The motor of a door lock's drive turns at 7,700 rpm and needs a worm on its 2 mm shaft, which is knurled to 2.02 mm. Measured from the motor's face, screw heads end at 4.3 mm and a bearing's sill begins at 12.3 mm. The mating wheel is acetal, right-handed, with 27 teeth of module 0.5 and a pitch diameter of 14.4 mm; its axis crosses 9.5 mm from the motor's face and 9.35 mm from the shaft. The ratio is 9:1, and a thumb turn must be able to drive the pair backwards at a friction of 0.12. Thrust reaches 24 N at the bolt's stop. It runs in grease; we need 200,000 a year.

Nine to one on 27 teeth means three starts, and the centre distance leaves a pitch diameter of 4.3 mm. The lead angle is then 20.4 degrees. Its tangent of 0.37 is well above the 0.13 at which greased flanks would lock, so the wheel can drive it.

Free-cutting brass runs well against acetal and takes a fine thread quickly. The worm is drilled, reamed, threaded and parted in one holding, which keeps the thread true to the bore.

It is 5.3 mm across and 6.8 long, which covers the mesh and fits between screw heads and sill. The 2.0 mm bore presses on the knurl. At the thread's root 0.5 mm of wall is left round it, so a separate key or set screw has no room. The bore has a lead-in at the motor's end, and both ends of the thread are chamfered.

The model, in build123d:

```python
"""Worm. Right-handed, three starts, with a lead angle of 20.4 degrees.

The shaft's axis is z; z = 0 is the worm's end toward the motor, 5.3 mm from the motor's face.
"""

from math import asin, atan, cos, degrees, pi, radians, tan
from build123d import *

LEAD_IN = 0.2  # chamfers of fits
SHAFT_D = 2
PRESSURE_ANGLE = 20
BACKLASH = 0.05
WORM_MODULE = 0.5
WORM_STARTS = 3
WORM_PITCH_D = 4.3
WORM_L = 6.8
LEAD_ANGLE = degrees(asin(WORM_STARTS * WORM_MODULE / WORM_PITCH_D))
WORM_PITCH = pi * WORM_MODULE / cos(radians(LEAD_ANGLE))
WORM_LEAD = WORM_STARTS * WORM_PITCH
WORM_D, WORM_ROOT_D = WORM_PITCH_D + 2 * WORM_MODULE, WORM_PITCH_D - 2.5 * WORM_MODULE
WORM_FLANK = degrees(atan(tan(radians(PRESSURE_ANGLE)) / cos(radians(LEAD_ANGLE))))  # in a section along the axis
WORM_GROOVE = WORM_PITCH / 2 + BACKLASH - 2.5 * WORM_MODULE * tan(radians(WORM_FLANK))  # width at the root
UP = (Align.CENTER, Align.CENTER, Align.MIN)


def turned(profile, at=(0, 0)):
    """A solid of revolution about an upright axis, from points (radius, z)."""
    with BuildPart() as solid:
        with BuildSketch(Plane.XZ):
            Polygon(*profile, align=None)
        revolve(axis=Axis.Z)
    return Pos(*at) * solid.part


def bore(at, d, mouth, floor):
    """A machined, flat-bottomed hole with a lead-in."""
    inward = LEAD_IN if floor > mouth else -LEAD_IN
    return turned([(0, mouth), (d / 2 + LEAD_IN, mouth), (d / 2, mouth + inward), (d / 2, floor), (0, floor)], at)


root, tip = WORM_ROOT_D / 2, WORM_D / 2 + WORM_MODULE / 4
mouth = WORM_GROOVE + 2 * (tip - root) * tan(radians(WORM_FLANK))
with BuildPart() as groove:
    with BuildSketch(Plane.XZ):
        Polygon((root, -WORM_GROOVE / 2), (tip, -mouth / 2), (tip, mouth / 2), (root, WORM_GROOVE / 2), align=None)
    with BuildLine():
        Helix(WORM_LEAD, WORM_LEAD, WORM_PITCH_D / 2)
    sweep(is_frenet=True)
with BuildPart() as worm:
    Cylinder(WORM_D / 2, WORM_L, align=UP, rotation=(0, 0, 45))
    chamfer(worm.edges().filter_by(GeomType.CIRCLE), WORM_MODULE)
    for k in range(-WORM_STARTS, int(WORM_L / WORM_PITCH) + 2):
        add(Pos(0, 0, k * WORM_PITCH) * groove.part, mode=Mode.SUBTRACT)
    add(bore((0, 0), SHAFT_D, 0, WORM_L), mode=Mode.SUBTRACT)

result = worm.part
```
